This single-use plate holds 96 watery samples of 1.0 mL in round wells, with 5 mm of dry wall above. From the left and back edges of its 127.76 x 85.48 mm footprint, the first well centre lies at 14.38 and 11.24 mm; the pitch is 9 mm. Nests hold a 6.1 mm high flange, and 50 mm of height is free above the bench. The wells take silicone plugs 7 mm across and 4 mm long, or foil pressed on with 1,200 N. Full, it spins at 3,500 x g over a centred pad, 110 x 74 mm and 2.5 mm above the bench plane. Magnet bars 1 mm thick rise between the columns to 12 mm above the tips. Plates stack without touching seals 0.2 mm thick. They see -80 °C, and 121 °C once when empty. The empty mass limit is 100 g, and 500,000 are needed a year.

Thin, repeated walls at half a million a year call for injection moulding, and polypropylene stands the single autoclave run at a low price. Every face draws straight, with at least 0.5° of draft on the tubes.

Bores of 6.8 mm squeeze the 7 mm plugs, behind a lead-in of 7.3 mm. Tube walls of 0.65 mm leave 0.9 mm of mould steel between neighbours at the deck. The wells are 40.4 mm deep, so 1.0 mL stands 8.4 mm below the brim.

A 4 mm flat under each tip lies level with the pad and takes the spin load directly. At 88 g empty, that is 66 N a tip on average, or 5.2 MPa. Ties stiffen the tubes but stop 14 mm above the tips, clear of the magnets.

Raised rims give the foil 96 separate rings to seal on. Twelve ribs inside the skirt have faces 1.5 mm above the base; they land on the plate below and keep the tips 0.5 mm off its rims.

The model, in CadQuery:

```python
"""Plate. The origin is the middle of the footprint, on the bench plane; X runs to the right, Y to the back and Z up."""

from math import radians, sqrt, tan
import cadquery as cq

LENGTH = 127.76
WIDTH = 85.48
FLANGE_HEIGHT = 6.1
FLANGE_RADIUS = 3.0
LEDGE = 1.65  # the skirt stands as near over the lip as the SBS body, 124.5 x 82.3 at most, allows
LEDGE_WALL = 1.5
LIP_DRAFT = 3.5  # inside: the lip grows from the skirt's wall at its foot to the ledge's at its root
HEIGHT = 44.0  # over the rims
WALL = 1.3
GRIP_WALL = 1.5  # the widest bay of each long side bears a full pinch
DECK = 1.3  # at the margin
SKIRT_DRAFT = 1.0
SKIRT_RADIUS = 2.0
ROOM_RADIUS = 1.2  # the skirt's corners inside
CUT_CORNER = 6.0  # beside H12; it shows which way round the plate lies
EDGE_RADIUS = 0.5
ROOT_RADIUS = 0.3  # where the skirt meets the ledge, and where the tubes meet the deck
FIELD_LENGTH = 110.0  # the sunken field catches stray drops below the rims
FIELD_WIDTH = 74.0
FIELD_DEPTH = 0.3
FIELD_BLEND = 0.2  # round the field and the rims, so that they wipe clean
STEP_DRAFT = 3.0  # on the field's edge and the rims
COLUMNS = 12
ROWS = 8
PITCH = 9.0
BORE = 6.8
MOUTH = 7.3
LEAD_IN = 1.0
RIM = 8.4
RIM_PROUD = 0.5  # over the margin: the rims melt down under a sealer's foil before its head meets the margin
DECK_RING = 8.9  # the deck round each well, into which rim and tube blend
DRAFT = 0.5  # on bores, tubes, ties and webs
TUBE_WALL = 0.65
SHOULDER_Z = 5.8  # the round bottom begins here, outside
FLOOR_Z = 3.6  # inside it is a half ball, which leads the wall's load down into the pip
PIP = 4.0  # the flat under each tip bears on a centrifuge pad or a sealer's adaptor
PIP_Z = 2.5
PIP_HEIGHT = 0.4
PIP_DRAFT = 30.0
PIP_BLEND = 0.8
COLUMN_WEBS = ("web", "buttress", None, "web", "rib", None)
ROW_WEBS = ("web", "web", "buttress", "web")
TIE_ROOT = 0.85  # thin against sinks in mouths and rims; the draft leaves 0.4 at the foot
WEB_ROOTS = (0.8, 1.6)  # a wedge from the well's axis out to the footprint: thin at the well, stout at the flange
WEB_Z = 16.5  # below it the gaps between all tubes are open to a block's pockets or to bar magnets
BUTTRESS_Z = 7.0  # on the outer side of eight tubes
STACK_Z = 1.5  # ribs and buttresses land on the margin of the plate below; the pips clear its foil or film
HEEL = 4.0  # the stacking face reaches so far in from the outside of the flange
RIB_TAPER = 1.0
RIB_BLEND = 2.0  # where a rib or buttress turns down toward its heel
NIB = 1.55  # the nibs reach so far in: they centre the plate on any SBS body below
NIB_Z = 0.2
NIB_LEAD_IN = 0.25
SLOPE = tan(radians(DRAFT))
DECK_Z = HEIGHT - RIM_PROUD
CEILING_Z = DECK_Z - DECK
FIELD_Z = DECK_Z - FIELD_DEPTH
COLUMN_X = [(i - (COLUMNS - 1) / 2) * PITCH for i in range(COLUMNS)]
ROW_Y = [((ROWS - 1) / 2 - i) * PITCH for i in range(ROWS)]
WELLS = cq.Workplane("XY").rarray(PITCH, PITCH, COLUMNS, ROWS)


def skirt_face(edge, z):
    """How far from the middle the outside of the skirt lies at height z; edge is the outside of the flange."""
    return edge - LEDGE - (z - FLANGE_HEIGHT) * tan(radians(SKIRT_DRAFT))


def facing_down(z):
    """A workplane at height z that looks down."""
    return cq.Workplane(cq.Plane((0, 0, z), (1, 0, 0), (0, 0, -1)))


def with_opposite(half):
    """The shape together with its copy half a turn round the plate's middle."""
    return half.union(half.rotate((0, 0, 0), (0, 0, 1), 180))


def body(inset, lip_draft, ledge_z, top, corner):
    """Flange and skirt as one solid: the outside, or with an inset the room under the deck."""
    flange = (
        cq.Sketch()
        .rect(LENGTH - 2 * inset, WIDTH - 2 * inset)
        .vertices()
        .fillet(FLANGE_RADIUS - inset)
    )
    skirt = (
        cq.Sketch()
        .rect(2 * (skirt_face(LENGTH / 2, ledge_z) - inset), 2 * (skirt_face(WIDTH / 2, ledge_z) - inset))
        .vertices(">X and <Y")
        .chamfer(CUT_CORNER - inset * (2 - sqrt(2)))  # the wall is as thick at the cut corner
        .reset()
        .vertices()
        .fillet(corner)
    )
    solid = (
        cq.Workplane("XY")
        .placeSketch(flange)
        .extrude(ledge_z, taper=lip_draft)
        .union(
            cq.Workplane("XY", origin=(0, 0, ledge_z))
            .placeSketch(skirt)
            .extrude(top - ledge_z, taper=SKIRT_DRAFT)
        )
    )
    _, ledge, deck = sorted(solid.faces("|Z").vals(), key=lambda face: face.Center().z)
    solid = solid.newObject(ledge.outerWire().Edges() + deck.Edges()).fillet(EDGE_RADIUS)
    _, ledge, _ = sorted(solid.faces("|Z").vals(), key=lambda face: face.Center().z)
    return solid.newObject(ledge.innerWires()[0].Edges()).fillet(ROOT_RADIUS)


def grip_panel():
    """The thicker wall inside one long side of the skirt, from rib to rib."""
    side = [(skirt_face(WIDTH / 2, z), z) for z in (FLANGE_HEIGHT, DECK_Z - DECK / 2)]
    return (
        cq.Workplane("YZ")
        .polyline([(y - WALL / 2, z) for y, z in side] + [(y - GRIP_WALL, z) for y, z in reversed(side)])
        .close()
        .extrude(-COLUMN_X[COLUMN_WEBS.index("rib")], both=True)
    )


def field():
    """The shallow recess round the wells."""
    outline = cq.Sketch().rect(FIELD_LENGTH, FIELD_WIDTH).vertices().fillet(EDGE_RADIUS)
    return (
        facing_down(DECK_Z)
        .placeSketch(outline)
        .extrude(FIELD_DEPTH, taper=STEP_DRAFT)
        .faces("<Z")
        .edges()
        .fillet(FIELD_BLEND)
    )


def tube():
    """One well before it is bored: pip, round bottom, tube, its ring of the deck and the sealing rim."""
    pip_root = (PIP / 2 + PIP_HEIGHT * tan(radians(PIP_DRAFT)), PIP_Z + PIP_HEIGHT)
    rim_top = (RIM / 2 - (HEIGHT - FIELD_Z) * tan(radians(STEP_DRAFT)), HEIGHT)
    rim_root = (RIM / 2, FIELD_Z)
    ring = [(DECK_RING / 2, FIELD_Z), (DECK_RING / 2, CEILING_Z)]
    tube_root = (BORE / 2 + TUBE_WALL, CEILING_Z)
    shoulder = (tube_root[0] - (CEILING_Z - SHOULDER_Z) * SLOPE, SHOULDER_Z)
    outline = (
        cq.Workplane("XY")
        .polyline(
            [pip_root, (PIP / 2, PIP_Z), (0, PIP_Z), (0, HEIGHT), rim_top, rim_root, *ring, tube_root, shoulder]
        )
        .tangentArcPoint(pip_root, relative=False)
        .close()
    )
    section = cq.Sketch().face(outline.val())
    for corner, radius in ((pip_root, PIP_BLEND), (tube_root, ROOT_RADIUS), (rim_root, FIELD_BLEND)):
        section = section.reset().vertices(cq.selectors.NearestToPointSelector((*corner, 0))).fillet(radius)
    return cq.Workplane("XZ").placeSketch(section.reset()).revolve(360, (0, 0, 0), (0, 1, 0))


def bore():
    """The room in one well, with a lead-in for pipette tips and mat plugs."""
    ball = BORE / 2 - (HEIGHT - LEAD_IN - FLOOR_Z - BORE / 2) * SLOPE
    return (
        cq.Workplane("XZ")
        .polyline(
            [(0, FLOOR_Z), (0, HEIGHT), (MOUTH / 2, HEIGHT), (BORE / 2, HEIGHT - LEAD_IN), (ball, FLOOR_Z + ball)]
        )
        .threePointArc((ball * sqrt(0.5), FLOOR_Z + ball * (1 - sqrt(0.5))), (0, FLOOR_Z))
        .close()
        .revolve(360, (0, 0, 0), (0, 1, 0))
    )


def tie(last_well):
    """A drafted wall along X through a line of tubes."""
    return facing_down(CEILING_Z).rect(2 * last_well, TIE_ROOT).extrude(CEILING_Z - WEB_Z, taper=DRAFT)


def webs(kind, edge, last_well):
    """The drafted walls along X from both ends of a line of tubes to the skirt; edge is the outside of the flange.

    A rib also runs down the skirt to the stacking face. A buttress does so from the tube's shoulder and ends in a nib.
    """

    def in_skirt(z):
        return skirt_face(edge, z) - WALL / 2, z

    heel, nib, lip, ledge_z = edge - HEEL, edge - NIB, edge - WALL / 2, FLANGE_HEIGHT - WALL / 2
    up_the_wall = [(lip, ledge_z), in_skirt(ledge_z)]
    nib_end = [(nib, STACK_Z), (nib + NIB_LEAD_IN, NIB_Z), (lip, NIB_Z)]
    foot = {
        "web": [(last_well, WEB_Z), in_skirt(WEB_Z)],
        "rib": [(last_well, WEB_Z), (heel - RIB_TAPER, WEB_Z), (heel, STACK_Z), (lip, STACK_Z), *up_the_wall],
        "buttress": [(last_well, BUTTRESS_Z), (last_well + PITCH / 2, BUTTRESS_Z), (heel, STACK_Z), *nib_end, *up_the_wall],
    }[kind]
    plan = [(last_well, WEB_ROOTS[0] / 2), (edge, WEB_ROOTS[1] / 2)]
    side = (
        cq.Workplane("XZ", origin=(0, WALL, 0))
        .polyline([*foot, in_skirt(CEILING_Z), (last_well, CEILING_Z)])
        .close()
        .extrude(2 * WALL)
    )
    if kind != "web":
        x, z = foot[1]
        side = side.edges(cq.selectors.NearestToPointSelector((x, 0, z))).fillet(RIB_BLEND)
    wedge = (
        facing_down(CEILING_Z)
        .polyline([(x, -y) for x, y in plan] + plan[::-1])
        .close()
        .extrude(CEILING_Z, taper=DRAFT)
    )
    return with_opposite(side.intersect(wedge))


columns = zip(COLUMN_X, COLUMN_WEBS + COLUMN_WEBS[::-1])
rows = zip(ROW_Y, ROW_WEBS + ROW_WEBS[::-1])
lines = [(cq.Location((x, 0, 0), (0, 0, 1), 90), kind, WIDTH / 2, ROW_Y[0]) for x, kind in columns]
lines += [(cq.Location((0, y, 0)), kind, LENGTH / 2, COLUMN_X[-1]) for y, kind in rows]
all_ties = [tie(last_well).val().moved(place) for place, _, _, last_well in lines]
all_webs = [webs(kind, edge, last_well).val().moved(place) for place, kind, edge, last_well in lines if kind]
one_tube = tube().val()
one_bore = bore().val()

result = (
    body(0, SKIRT_DRAFT, FLANGE_HEIGHT, DECK_Z, SKIRT_RADIUS)
    .cut(body(WALL, LIP_DRAFT, FLANGE_HEIGHT - LEDGE_WALL, CEILING_Z, ROOM_RADIUS))
    .union(with_opposite(grip_panel()))
    .cut(field())
    .union(cq.Workplane("XY").newObject(all_ties))
    .union(cq.Workplane("XY").newObject(all_webs))
    .union(WELLS.eachpoint(lambda place: one_tube.moved(place)))
    .cut(WELLS.eachpoint(lambda place: one_bore.moved(place)))
)
```
